This is the moving jaw of a pipe wrench. Its shank slides through a housing, and a nut below sets the opening. Datum: the shank's axis, at the housing's underside.

- Passage: 13 mm wide, 43 mm high. A sprung steel guide inside, 22.1 mm front to rear, bears on the shank, which rocks 3° each way.
- Nut: 15 mm wide, right-hand 29° thread, pitch 4.233 mm, bore 18.2, root 22.8 mm, root flat 1.35 mm. It pushes up on the datum.
- Fixed jaw's tooth tips: from 17 mm forward, 49 mm up, to 49 mm forward, 45 mm up.
- Grips 12 mm bar to 60.3 mm pipe. The faces should open 7 to 12° toward the front.
- Load anywhere on the teeth: 15 kN up, 10 kN forward; the pipe slips rearward on the return.
- Teeth 55 HRC.
- Marks for 21.3, 33.4, 48.3 and 60.3 mm pipe, read at the housing's top.
- Wet, gritty, oiled. 10,000 a year.

Bending in the neck decides the steel. With the load at the last tooth it sees (15 kN × 50 mm − 10 kN × 10 mm) / 790 mm³ + 15 kN / 235 mm² = 890 MPa. Forged 42CrMo4, hardened through to 48 HRC, yields at about 1,400 MPa. But 48 HRC misses the 55 HRC asked of the teeth by 7 HRC, so the teeth alone are hardened a second time, by induction, to 55 HRC and 2 to 3 mm deep from their tips. That reaches below the gullets, which are 1.2 mm deep, and the throat is left at 48 HRC.

The shank is 12 mm thick, so it can't turn in the passage, and it is threaded only on its two narrow edges. Twenty turns cover the travel plus the nut's width. Thread roots have R0.4 and the last turn is shallow, to ease the notch.

The head flares from an 11.4 mm neck to a 20 mm pad with a 9 mm throat radius. Its face slopes 3°, which makes 10° with the fixed jaw. Steep tooth flanks face the shank, against the forward drag. The marks lie in a panel sunk 1.4 mm, clear of the passage walls.

The part in CadQuery (millimetres):

```python
"""Hook jaw.

The origin is on the shank's axis at its lower end, which hangs below the housing's underside and moves with the opening.
Forward is -x, y runs up the shank, and z = 0 is the parting of the dies.
"""

from math import radians, sin, tan
import cadquery as cq

STOCK = 1  # on forged faces that are cut
JAW_W, FORGE_DRAFT = 20, 7
TOOTH_PITCH, TOOTH_LEAN, ROOT_R, GULLET_W = 3.2, 30, 0.5, 6
SHANK_T, SHANK_END_R, SHANK_EDGE_R, NECK_T, NECK_R = 12, 13.5, 4, 11.4, 2.5  # thickness of shank and neck
HOOK = [(11, 60, 4), (11, 154.5, 23), (-29, 154.5, 52), (-49.3, 140.3, 5), (-49.3, 130.6, 5), (-11, 130.4, 9), (-11, 60, 4)]
PAD = [(-48.3, 131.4, 1), (-6.5, 130.4, 4.2), (-6.5, 139.2, 4.2), (-48.3, 139.2, 2.5)]
FLARE_AT, FLARE_L, FLARE_W, FLARE_H, FLARE_SLOPE, FLARE_BLEND = (-26.5, 135), 59, 28.6, 4.8, 20, 20
FACE_X, FACE_Y, FACE_ANGLE, HOOK_GULLETS = -52.4, 132.4, 3, 11
RIM_W, RIM_TOP, PANEL_W, PANEL_FROM, PANEL_TO, PANEL_T, PANEL_R = 17.5, 116, 10.4, 7.3, 112.5, 9.2, 1.5
PIPES, TICK_ZERO, TICK_L, TICK_DEPTH = (21.3, 33.4, 48.3, 60.3), 126.5, 5, 0.4  # scale for 1/2 to 2 inch pipe on the far face
TICKS = [TICK_ZERO - pipe for pipe in PIPES]
MAJOR = 22.2
PITCH = 25.4 / 6
THREAD_ANGLE = 29
THREAD_DEPTH = 2.3
SHANK_FLAT = 1.85
THREAD_START = -0.1
THREAD_TURNS, THREAD_ROOT_R, RUN_OUT_DEPTH = 20, 0.4, 1.2  # round roots and a shallow last turn ease the notch
THREAD_L = THREAD_START + THREAD_TURNS * PITCH
TURNED_L = THREAD_L + 1.5 * PITCH
HOOK_FACE = cq.Location((FACE_X, FACE_Y, 0), (0, 0, 1), 180 - FACE_ANGLE)
GULLET = cq.Location((0, 0, 0), (0, 0, 1), -TOOTH_LEAN) * cq.Location((0, -TOOTH_PITCH * sin(radians(TOOTH_LEAN)), 0))
ALONG_Y = cq.Location((0, 0, 0), (1, 0, 0), -90)


def rounded(workplane, corners):
    """A closed line through the corners, each given as x, y and radius."""
    points = [cq.Vector(x, y, 0) for x, y, _ in corners]
    line = workplane
    for i, (point, (_, _, radius)) in enumerate(zip(points, corners)):
        back = (points[i - 1] - point).normalized()
        ahead = (points[(i + 1) % len(points)] - point).normalized()
        half = back.getAngle(ahead) / 2
        start = point + back * (radius / tan(half))
        middle = point + (back + ahead).normalized() * (radius / sin(half) - radius)
        end = point + ahead * (radius / tan(half))
        line = line.lineTo(start.x, start.y) if i else line.moveTo(start.x, start.y)
        if radius:
            line = line.threePointArc((middle.x, middle.y), (end.x, end.y))
    return line.close()


def gullets(face, count):
    """The gaps between teeth whose tips lie on the face's x axis. The metal is below it, and the steep flanks look toward -x."""
    gap = (
        cq.Workplane()
        .box(GULLET_W, 2 * GULLET_W, 2 * JAW_W, centered=(False, False, True))
        .edges("|Z")
        .fillet(ROOT_R)
        .translate((-GULLET_W, 0, 0))
        .val()
    )
    gaps = [gap.moved(face * cq.Location((-k * TOOTH_PITCH, 0, 0)) * GULLET) for k in range(count)]
    return cq.Workplane().newObject(gaps).combine()


def thread_groove(flat, root_r, open_r, start, turns, corner=0):
    """Turns of the groove about z, each beginning on the -y side. Its flat lies at root_r, and it widens toward open_r."""
    wide = flat / 2 + abs(open_r - root_r) * tan(radians(THREAD_ANGLE / 2))
    profile = [(root_r, -flat / 2, corner), (open_r, -wide, 0), (open_r, wide, 0), (root_r, flat / 2, corner)]
    helix = cq.Wire.makeHelix(PITCH, PITCH, root_r)
    turn = rounded(cq.Workplane("XZ"), profile).sweep(helix, isFrenet=True).val()
    return [turn.moved(cq.Location((0, 0, start + k * PITCH), (0, 0, 1), -90)) for k in range(turns)]


def hook_forging():
    """The hook as the dies form it, with stock on teeth, thread, pad and rims."""
    top = SHANK_T / 2 + STOCK
    # neck and crown, flaring toward the pad
    flare = (
        cq.Workplane()
        .box(150, 340, NECK_T)
        .union(
            cq.Workplane(origin=(*FLARE_AT, NECK_T / 2))
            .slot2D(FLARE_L, FLARE_W)
            .extrude(FLARE_H, taper=90 - FLARE_SLOPE)
        )
        .faces("|Z")
        .faces(">Z[-2]")
        .edges("not(<X or >X or <Y or >Y)")
        .fillet(FLARE_BLEND)
    )
    forging = (
        rounded(cq.Workplane(), HOOK)
        .extrude(JAW_W / 2 + 2, taper=FORGE_DRAFT)
        .intersect(flare)
        .faces()
        .filter(lambda face: 0 < face.normalAt().z < 0.2)
        .edges()
        .filter(lambda edge: edge.BoundingBox().zmin > 1)
        .fillet(NECK_R)
    )
    # pad for the teeth
    pad_h = JAW_W / 2 + STOCK
    pad = (
        rounded(cq.Workplane(), PAD)
        .offset2D(pad_h * tan(radians(FORGE_DRAFT)))
        .extrude(pad_h, taper=FORGE_DRAFT)
    )
    # shank
    outline = (
        cq.Sketch()
        .push([(0, SHANK_END_R + THREAD_L / 2)])
        .slot(THREAD_L, 2 * SHANK_END_R, 90)
        .reset()
        .rect(MAJOR + 2 * STOCK, 2 * (THREAD_L + SHANK_EDGE_R), mode="i")
        .vertices()
        .fillet(SHANK_EDGE_R + 1)
        .reset()
    )
    shank = (
        cq.Workplane()
        .placeSketch(outline)
        .extrude(top, taper=FORGE_DRAFT)
        .faces(">Z")
        .edges()
        .fillet(SHANK_EDGE_R)
    )
    # rim round the sunk panel
    rim = (
        cq.Workplane(origin=(0, THREAD_L, NECK_T / 2 - 1))
        .slot2D(2 * (RIM_TOP - THREAD_L), RIM_W, 90)
        .extrude(top - NECK_T / 2 + 1, taper=2 * FORGE_DRAFT)
    )
    panel = (
        cq.Workplane(origin=(0, (PANEL_FROM + PANEL_TO) / 2, top))
        .slot2D(PANEL_TO - PANEL_FROM, PANEL_W, 90)
        .extrude(PANEL_T / 2 - top, taper=2 * FORGE_DRAFT)
        .faces("<Z")
        .edges()
        .fillet(PANEL_R)
    )
    return forging.union(pad).union(shank).union(rim).cut(panel).mirror("XY", union=True)


# ground pad and rim, on each side
hook = hook_forging().intersect(cq.Workplane().box(400, 400, JAW_W))
for z in (SHANK_T / 2, -SHANK_T / 2 - 2 * STOCK):
    hook = hook.cut(
        cq.Workplane(origin=(0, 0, z)).box(2 * MAJOR, RIM_TOP + 1, 2 * STOCK, centered=(True, False, False))
    )
# teeth, later hardened by induction to 55 HRC, 2 to 3 mm deep from their tips; the throat stays at 48 HRC
hook = hook.cut(gullets(HOOK_FACE, HOOK_GULLETS))
# ticks, read at the top of the housing
hook = hook.cut(
    cq.Workplane("YZ")
    .pushPoints([(y, -PANEL_T / 2) for y in TICKS])
    .polygon(4, 2 * TICK_DEPTH)
    .extrude(TICK_L / 2, both=True)
)
# thread on the shank's two edges
hook = hook.cut(cq.Workplane("ZX").circle(MAJOR).circle(MAJOR / 2).extrude(TURNED_L))
for depth, start, turns in ((THREAD_DEPTH, THREAD_START, THREAD_TURNS), (RUN_OUT_DEPTH, THREAD_L, 1)):
    for turn in thread_groove(SHANK_FLAT, MAJOR / 2 - depth, MAJOR / 2 + 0.5, start, turns, THREAD_ROOT_R):
        hook = hook.cut(cq.Workplane(obj=turn.moved(ALONG_Y)))

result = hook
```
